A servo reads its angle from a potentiometer below the output shaft. This small coupling joins the two, and any looseness in it becomes an error at the horn.

The output shaft has a pocket in its lower end: an oblong with round ends, 4.4 x 3.0, 2.6 deep. From its mouth, the potentiometer's shaft reaches 2.4 up into it. That shaft is 2.5 across, with two flats 1.2 apart that lie along the pocket's length. The coupling is pushed into the pocket first, and the shaft then enters blind from below. The two axes may be slightly out of line.

It only turns the wiper, which drags with about 5 mN m, through ±90°. Temperature is -20 to 60 °C. We need 200,000 a year.

No looseness, from moulded parts with ordinary tolerances, means small interferences that yield. PA6 does that, and a plain block with a slot is a simple moulding; the core's blade forms the slot.

The block fills the pocket: 4.42 x 3.02 and 2.6 tall. Four beads on its long sides bring the width to 3.1, a grip of 0.1 that crushes as it goes in.

Inside, the slot is 1.25 wide between its flats and 2.7 round at its ends, so the shaft's round sides have 0.1 of room each way if the axes are out of line. Four inner beads narrow it to 1.1 and grip the 1.2 flats without play.

Outer beads end in a nose toward the pocket's floor, and inner ones in a nose toward the entering shaft, so both joints lead themselves in. The block's upper edge has a 0.3 chamfer, and the slot's mouth one of 0.2 for the blind entry.

The model, in CadQuery:

```python
"""Potentiometer key. Couples the output gear to the potentiometer's flats; beads outside and inside leave no backlash. Origin: its underside."""

import cadquery as cq

FIT = 0.05  # play between the slot and the shaft's flats, both sides together
END_PLAY = 0.2  # by which the slot's round ends are larger in diameter than the shaft, as the axes may be out of line
CRUSH_R, CRUSH_GRIP = 0.4, 0.1  # beads that take up the play of a moulded seat; their interference
LEAD_IN = 0.3
EDGE = 0.1  # half the chamfer at the slot's mouth
KEY_L, KEY_W, KEY_H, KEY_GRIP = 4.4, 3.0, 2.6, 0.02
POT_SHAFT_D = 2.5
POT_FLATS = 1.2


def flatted(d, across, length):
    """A round shaft with two flats."""
    flats = cq.Workplane("XY").rect(2 * d, across).extrude(length)
    return cq.Workplane("XY").circle(d / 2).extrude(length).intersect(flats)


def crush_bead(length):
    """A bead from z = 0 to z = length, either way, where its nose leads the mating piece in."""
    bead = cq.Workplane("XY").circle(CRUSH_R).extrude(length)
    return bead.faces(">Z" if length > 0 else "<Z").edges().chamfer(CRUSH_R / 2)


outer_bead = crush_bead(KEY_H - LEAD_IN).val()
inner_bead = crush_bead(LEAD_IN - KEY_H).val()

outer_beads = (
    cq.Workplane("XY")
    .rarray(POT_FLATS, KEY_W + CRUSH_GRIP - 2 * CRUSH_R, 2, 2)
    .eachpoint(lambda loc: outer_bead.moved(loc))
)
inner_beads = (
    cq.Workplane("XY", origin=(0, 0, KEY_H))
    .rarray(POT_FLATS, POT_FLATS - CRUSH_GRIP + 2 * CRUSH_R, 2, 2)
    .eachpoint(lambda loc: inner_bead.moved(loc), useLocalCoordinates=True)
)

# the slot's mouth, clear of the key's outline
mouth = cq.selectors.BoxSelector(
    (-KEY_L / 2, -POT_FLATS, -EDGE), (KEY_L / 2, POT_FLATS, EDGE), boundingbox=True
)

key = (
    cq.Workplane("XY")
    .slot2D(KEY_L + KEY_GRIP, KEY_W + KEY_GRIP)
    .extrude(KEY_H)
    .faces(">Z")
    .edges()
    .chamfer(LEAD_IN)
    .cut(flatted(POT_SHAFT_D + END_PLAY, POT_FLATS + FIT, KEY_H))
    .edges(mouth)
    .chamfer(2 * EDGE)
    .union(outer_beads)
    .union(inner_beads)
)

result = key
```
